Our robot vacuum's nose rests on a caster, and I'd like you to draw its fork. Put the origin on the swivel axis at floor level.

The fork lives in a round well in the chassis: 21.5 mm in radius at the underside, z 10, with its roof at z 25. Above the roof a 4.2 mm bore runs up to z 36. A steel stem, 4 mm thick, swivels in it. The stem's head, 7 mm across and 1.3 mm thick, has its upper face at z 20.5.

The roller is 19 mm in diameter and 20 mm wide. It turns on a 3 x 28 mm steel pin, 5.5 mm behind the swivel axis at z 9.5. It must come out for cleaning.

When someone leans on the robot the roller carries 55 N. The caster swivels endlessly, among hair and grit, and meets door strips up to 12 mm high. Quantity: 50,000 a year.

Two things choose the material: the fork rubs on the well's roof, and the pin should snap in and out. Acetal slides well and springs back, and it moulds in one piece.

The fork is a dome of 19.5 mm radius, close to the well's wall so that little hair gets in. Its lower edge is at z 6, rounded with 8 mm to ride up on low strips. At 12 mm the curve is steep, so that crossing is to be tested.

The roller's slot is 21.4 mm wide, 0.7 mm more on each side, and open to the rear. The pin goes in from below through a mouth of 2.6 mm. The floor's load pushes it up, away from that mouth. Each end bears on 3.3 mm of its seat, over the 2.35 mm of the pin's width that the slit behind the tongue leaves: 55/(2 × 3.3 × 2.35) = 3.5 MPa.

The lip in front of each end of the pin is a tongue, so that the pin comes out by hand. The mouth is 0.4 mm narrower than the pin, and two solid lips, backed by the fork's walls, would crush instead of bending. The pin overlaps each side over a height of 1.5 mm; at acetal's yield of 65 MPa that is 1.5 × 3.3 × 65 = 320 N on each of four sides, and at a friction of 0.2 some 4 × 320 × 0.2 = 260 N to draw it. Fingers manage about 50 N. The tongue is 1.4 mm thick, and slits free it all round up to a root 7 mm above the lip. It bends the 0.4 mm at a strain of 1.5 × 1.4 × 0.4/7² = 1.7%, or 2% if its wider foot stays stiff, which acetal stands again and again. Above that foot it is 2 mm wide, so at a modulus of 2800 MPa it pushes back with 2800 × 2 × 1.4³ × 0.4/(4 × 7³) = 4.5 N, some 5 N with a stiff foot. On four sides that makes less than 4 × 5 = 20 N to draw the pin, and still far more than the roller's weight. The lip behind the pin stays solid, as door strips push the roller backward.

On top, an 8 mm boss ends at z 24.9 and takes the thrust against the roof. The stem is pressed through it, so fork and stem turn together in the chassis's bore.

The part in build123d (millimetres):

```python
"""Caster fork."""

import math
from build123d import *

DRAFT = 0.5  # on upright walls
SKIN = 2  # the fork's walls
SKIN_COVE = SKIN / 2
PRESS, MOST_PRESS = 0.008, 0.08  # of moulded holes, as a share of the diameter and in mm; the stem's head backs the fit
CASTER_ROOF = 25
CASTER_R, CASTER_W, CASTER_TRAIL, FORK_R = 9.5, 20, 5.5, 19.5
CASTER_PIN = (3, 28)
TONGUE_T, TONGUE_ROOT = 1.4, 16  # the tongues that let the pin out: thickness, and height at which their slits end
STEM_D, STEM_Z = 4, 20.5


def polar(r, angle, centre=(0, 0)):
    return (centre[0] + r * math.cos(math.radians(angle)), centre[1] + r * math.sin(math.radians(angle)))


def tight(d):
    """The hole that grips a pin of that size."""
    return d - min(PRESS * d, MOST_PRESS)


ALONG_X = Plane.YZ  # sketches in (y, z)
REARWARD = Plane.XZ  # sketches in (x, z), heights are -y


def rect(x0, x1, y0, y1, r=0):
    with BuildSketch() as sketch:
        with Locations(((x0 + x1) / 2, (y0 + y1) / 2)):
            RectangleRounded(abs(x1 - x0), abs(y1 - y0), r) if r else Rectangle(abs(x1 - x0), abs(y1 - y0))
    return sketch.sketch


def oblongs(places, length, width, angle=0):
    with BuildSketch() as sketch:
        with Locations(*places):
            Rectangle(length, width, rotation=angle)
    return sketch.sketch


def discs(places, d):
    with BuildSketch() as sketch:
        with Locations(*places):
            Circle(d / 2)
    return sketch.sketch


def disc(d, at=(0, 0)):
    return discs([at], d)


def poly(points, r=0):
    area = sum(a[0] * b[1] - b[0] * a[1] for a, b in zip(points, [*points[1:], points[0]]))
    with BuildSketch() as sketch:
        Polygon(*(points if area > 0 else points[::-1]), align=None)
        if r:
            fillet(sketch.vertices(), r)
    return sketch.sketch


def prism(outline, z0, z1, draft=DRAFT, plane=Plane.XY):
    """An outline extruded from z0 to z1, narrowing toward z1 by the draft."""
    base, solids = plane.offset(z0), []
    for face in outline.faces():
        solid = Solid.extrude(base * face, base.z_dir * (z1 - z0))
        walls = [wall for wall in solid.faces() if abs(wall.normal_at().dot(base.z_dir)) < 0.5]
        solids.append(solid.draft(walls, base, draft if z1 > z0 else -draft) if draft else solid)
    return solids[0] if len(solids) == 1 else Compound(solids)


def pad(outline, z0, z1, draft=DRAFT, plane=Plane.XY):
    add(prism(outline, z0, z1, draft, plane))


def pocket(outline, z0, z1, draft=DRAFT, plane=Plane.XY):
    add(prism(outline, z0, z1, draft, plane), mode=Mode.SUBTRACT)


def holes(places, d, z0, z1, plane=Plane.XY):
    pocket(discs(places, d), z0, z1, 0, plane)


def turned(profile, centre=(0, 0), start=0, sweep=360):
    """A section of (radius, z) points revolved about an upright axis."""
    section = Plane((*centre, 0), x_dir=(*polar(1, start), 0), z_dir=(*polar(1, start - 90), 0)) * poly(profile).face()
    return Solid.revolve(section, sweep, Axis((*centre, 0), (0, 0, 1)))


def coves(r, longer=0, where=lambda at: True):
    """Rounds the sharp inside corners of the piece in hand: those over a length whose middle lies in the given place."""
    sides = {}
    for face in faces():
        for edge in face.edges():
            if edge.length > longer and where(edge @ 0.5):
                sides.setdefault(edge, []).append((face.normal_at(edge @ 0.5), edge % 0.5))
    inside = lambda a, b: a[0].get_angle(b[0]) > 58 and a[0].cross(b[0]).dot(a[1]) < 0
    fillet([edge for edge, met in sides.items() if len(met) == 2 and inside(*met)], r)


def at_level(at, *heights):
    return any(abs(at.Z - z) < 0.01 for z in heights)


top, (d, length) = STEM_Z + SKIN, CASTER_PIN
slot = lambda more, r=0: rect(-CASTER_W / 2 - 0.7 - more, CASTER_W / 2 + 0.7 + more, -30, CASTER_R - CASTER_TRAIL + 1.3 + more, r)
with BuildPart() as fork:
    with BuildSketch(REARWARD):
        Polygon((0, 6), (FORK_R - 0.3, 6), (FORK_R, top), (0, top), align=None)
        fillet(vertices().sort_by_distance((FORK_R, 6, 0))[0], 8)
    revolve(axis=Axis.Z)
    hollow = turned([(0, 8), (12, 8), (15.5, 9.8), (FORK_R - 2.2, 14), (FORK_R - SKIN, top), (0, top)])
    lugs = prism(oblongs([(0, -CASTER_TRAIL)], 2 * FORK_R, d + 3), 6, CASTER_R + d)
    add(hollow - prism(slot(SKIN), 6, top + 1) - lugs, mode=Mode.SUBTRACT)
    pocket(slot(0, SKIN_COVE + 0.3), 5, STEM_Z)
    coves(SKIN_COVE, where=lambda at: at_level(at, STEM_Z) or at.Y > CASTER_R - CASTER_TRAIL + SKIN + 1)
    pad(disc(8), top, CASTER_ROOF - 0.1, 0)
    holes([(0, 0)], tight(STEM_D), STEM_Z, CASTER_ROOF)
    holes([(-CASTER_TRAIL, CASTER_R)], d + 0.04, -length / 2 - 0.2, length / 2 + 0.2, ALONG_X)
    pocket(oblongs([(0, -CASTER_TRAIL)], length + 0.4, d - 0.4), CASTER_R, 5, 0)  # the pin snaps in from below

    # The lip in front of each end of the pin is a tongue: slits behind it, in front of it and outside it, with round ends at its root
    rear = d / 2 - CASTER_TRAIL
    front = rear + TONGUE_T
    behind = [(rear - 0.65, CASTER_R + 0.7), (rear + 0.05, CASTER_R + 0.7), (rear, TONGUE_ROOT), (rear - 0.6, TONGUE_ROOT)]
    before = [(front - 0.1, 5), (front + 0.9, 5), (front + 0.8, TONGUE_ROOT), (front, TONGUE_ROOT)]
    for slit in (behind, before):
        pocket(poly(slit, 0.25), -length / 2 - 0.5, length / 2 + 0.5, 0, ALONG_X)
    pocket(oblongs([(way * (length / 2 + 0.5), rear + 0.8) for way in (1, -1)], 1, 3.2), 5, CASTER_R + d + 0.5)

result = fork.part
```
